A robot's outer cover needs a fixing point at its right front corner: an M6 weld nut under a level face at z 213, centred at x 128.2, y -180.0 (origin on the floor midway between the driven wheels, x forward, y left). The piece that carries it stands on a steel floor plate whose top is at z 72 and whose edge there runs slantwise, 244 mm from the origin, its normal 60° to the right of forward. Inboard is a steel side plate with its outer face at y -169. The cover passes on knocks of up to 230 N, inward. Both neighbours can be welded to. The yearly need is 400.

The fixing point hangs between two plates, so a single strip joined to both holds it better than a post on the floor plate alone. I make it from 3 mm S235, 21 mm wide, laser cut and bent.

It stands flush with the slanted edge, steps 9 mm inward between z 153 and 168, and turns in at z 213 to a level flange. The flange's end is cut at a slant, because the strip faces 60° off the robot's axis and must meet the side plate along its whole width.

An inward knock runs straight along the flange into the side plate. Beside the 8 mm hole, 39 mm² of steel carry 230 N, or 6 MPa. The nut's hole is drilled after bending, so the bends' tolerance does not shift it.

The model, in CadQuery:

```python
"""Right front strip.

The origin is on the floor below the floor plate's slanted edge, at x 140.2, y -200.8 on the robot; x points outward, square to that edge, and z up.
"""

from math import atan2, cos, radians, sin, tan
import cadquery as cq

PLATE = 4
STRIP = 3
WELD_NUT = {6: (11, 5, 8), 8: (14, 6.5, 10.5)}  # DIN 929: across flats, height, hole for its pilot
APRON = 72
FLANK_ANGLE = 60
FLANK_AT = 244
SIDE_Y = 167
SIDE_OUT = SIDE_Y + PLATE / 2
STRIP_W, STRIP_HOLE = 21, WELD_NUT[6][2]
FRONT_STRIP_ALONG, FRONT_STRIP_TOP, CRANK, CRANK_Z, FRONT_NUT_IN = -21, 213, 9, (153, 168), 24


def flange_end(y):
    """The x at which the flange meets the side plate's outer face."""
    angle = radians(FLANK_ANGLE)
    return (SIDE_OUT + (y - FRONT_STRIP_ALONG) * cos(angle)) / sin(angle) - FLANK_AT


def bends(*corners):
    """Selects the edges across the strip at the section's corners (x, z)."""
    selector = cq.selectors.NearestToPointSelector((corners[0][0], 0, corners[0][1]))
    for x, z in corners[1:]:
        selector = selector + cq.selectors.NearestToPointSelector((x, 0, z))
    return selector


# The sheet's outward side, and its other side one thickness in
miter = STRIP * tan(atan2(CRANK, CRANK_Z[1] - CRANK_Z[0]) / 2)
near = [(0, CRANK_Z[0]), (-CRANK, CRANK_Z[1]), (-CRANK, FRONT_STRIP_TOP)]
far = [
    (-STRIP, CRANK_Z[0] - miter),
    (-CRANK - STRIP, CRANK_Z[1] - miter),
    (-CRANK - STRIP, FRONT_STRIP_TOP - STRIP),
]

# The flange is cut on the slant to meet the side plate
beyond_plate = (
    cq.Workplane("XY")
    .polyline([
        (flange_end(-STRIP_W), -STRIP_W),
        (flange_end(STRIP_W), STRIP_W),
        (-4 * STRIP_W, STRIP_W),
        (-4 * STRIP_W, -STRIP_W),
    ])
    .close()
    .extrude(2 * FRONT_STRIP_TOP)
)

result = (
    cq.Workplane("XZ")
    .polyline([
        (0, APRON),
        *near,
        (-3 * STRIP_W, FRONT_STRIP_TOP),
        (-3 * STRIP_W, FRONT_STRIP_TOP - STRIP),
        *far[::-1],
        (-STRIP, APRON),
    ])
    .close()
    .extrude(STRIP_W / 2, both=True)
    # bent at an inside radius of the sheet's thickness
    .edges(bends(far[0], near[1], far[2]))
    .fillet(STRIP)
    .edges(bends(near[0], far[1], near[2]))
    .fillet(2 * STRIP)
    .cut(beyond_plate)
    .faces(">Z")
    .workplane(origin=(-FRONT_NUT_IN, 0, FRONT_STRIP_TOP))
    .hole(STRIP_HOLE, 2 * STRIP)
)
```
